- Sits on a motor shaft between the hub of a holding brake and a ball bearing. It passes the clamping force of the shaft's nut from one to the other.
- Datum: the rear face of the shim on the brake's hub, with + toward the bearing. The bearing's inner ring begins at 25.5 mm.
- Shaft: 25.01 mm in diameter.
- Shim: 25.1 mm bore, 35 mm outside. Inner ring: 33.6 mm outside.
- The brake's fixed body surrounds this part with a 46 mm bore.
- Clamp force about 6 kN; turns at up to 3,640 rpm.
- The brake works with a gap of 0.3 mm, which the shim sets, so the part must not tilt or settle.
- 6,000 a year.

This is a plain sleeve, and its two end faces do the work. If they weren't parallel, the nut would bend the shaft and tilt the brake's hub, which has only 0.3 mm of gap. It is therefore turned from C45 tube, parted off and faced to 25.5 mm in length. Small errors of length go into the shim.

The outside is 33 mm, just under the inner ring's 33.6 mm, so the sleeve presses on that ring alone and stays off the bearing's seal. It also leaves 6.5 mm to the brake's fixed body.

The bore is 25.1 mm, a loose fit that slides over the bearing's seat without scoring it. Chamfers of 0.3 mm keep burrs off the faces. They leave about 306 mm² to carry the clamp, so 6 kN makes 20 MPa, and the sleeve won't settle.

CAD program (CadQuery, mm):

```python
"""Brake spacer."""

import cadquery as cq

SHIM = 0.5  # each shim is picked from 0.3 to 0.7, in steps of 0.025
BRAKE_HUB_Z = 153
BRAKE_HUB_L = 24
SPACER_Z, SPACER_D, SPACER_PLAY = BRAKE_HUB_Z + BRAKE_HUB_L + SHIM, 33, 0.1
BRAKE_BACK = 198.5
BRAKE_PILOT_L = 4
REAR_BEARING = (25, 52, 15)  # 6205
REAR_BEARING_Z = BRAKE_BACK + BRAKE_PILOT_L + SHIM

SPACER_BORE, SPACER_L, SPACER_CHAMFER = REAR_BEARING[0] + SPACER_PLAY, REAR_BEARING_Z - SPACER_Z, 0.3

result = (
    cq.Workplane("XY")
    .circle(SPACER_D / 2)
    .circle(SPACER_BORE / 2)
    .extrude(SPACER_L)
    .edges("%CIRCLE")
    .chamfer(SPACER_CHAMFER)
)
```
